- Needed: 300 a year, for the inner side of a leg brace's ankle. The part hangs the plain follower hinge from the calf shell.
- All heights are from the hinge axis.
- Calf shell: a 3 mm plastic wall whose lower edge is 18 mm up. This part lies inside it, between wall and leg. M4 screws come from outside through holes at 38 and 66 mm, straight above the axis.
- Hinge pin: its end is a 5.96 mm stub, held by a screw from the shell's side.
- The foot's half of the hinge turns against the leg-side face on a washer of 16 mm.
- Nothing may stand out toward the leg at the two screws.
- Load: no ankle moment. Allow 100 N across the axis.
- Sweat, daily wear.

The leg lies right behind this bar, so nuts are out: they would press into the skin. The bar itself is tapped M4 at 38 and 66 mm. At 3 mm thick it gives four turns of thread, enough for screws that only hold a guide.

It stays flat, so it is cut from 304 plate, then tapped, and reamed to 6 mm for the pin's stub, with a small lead-in. Square edges would chafe the leg in daily wear, so the outline has a 1 mm round on the leg side, milled after cutting. The eye keeps a flat 26 mm across there, which still backs the whole washer. On the wall's side the edges are only deburred.

The eye has a radius of 14 mm. That backs the 16 mm washer fully and still ends 4 mm below the shell's edge. Above it both sides are scooped to a waist of 16 mm, and the top end is round with an 8 mm radius. The bar works hardest at its lower screw hole, 38 mm above the axis, where 100 N gives 3.8 N m and about 31 MPa. Stiffness in the hand and thread length set the thickness, not stress.

CAD program (CadQuery, mm):

```python
"""Inner bar. The origin is on the hinge axis, y points up and z toward the leg.

ANKLE_Z and INNER_BAR_SCREWS are heights above the underside of the foot shell.
"""

import math
import cadquery as cq

ANKLE_Z = 84
INNER_BAR_SCREWS = (122, 150)
INNER_T = 3
EDGE_ROUND = 1


def lobes(rolls):
    """A closed taut line round rolls (x, y, r): r > 0 turns left, r < 0 right."""
    runs = []
    for (ax, ay, ar), (bx, by, br) in zip(rolls, rolls[1:] + rolls[:1]):
        dx, dy = bx - ax, by - ay
        way = math.atan2(dy, dx) - math.asin((br - ar) / math.hypot(dx, dy))
        right = (math.sin(way), -math.cos(way))
        start = (ax + right[0] * ar, ay + right[1] * ar)
        end = (bx + right[0] * br, by + right[1] * br)
        runs.append((start, end))
    outline = cq.Workplane("XY").moveTo(*runs[0][0])
    for (_, end), (onward, _) in zip(runs, runs[1:] + runs[:1]):
        outline = outline.lineTo(*end).tangentArcPoint(onward, relative=False)
    return outline.close()


LEAD_IN = 0.6

screws = [(0, z - ANKLE_Z) for z in INNER_BAR_SCREWS]

result = (
    lobes([(0, 0, 14), (23, 21, -15), (*screws[1], 8), (-23, 21, -15)])
    .extrude(INNER_T)
    .faces(">Z")
    .edges()
    .fillet(EDGE_ROUND)  # the outline on the leg side, so that it doesn't chafe
    .faces(">Z")
    .workplane(origin=(0, 0, INNER_T))
    .cskHole(6, 6 + LEAD_IN, 90)
    .pushPoints(screws)
    .hole(4)
)
```
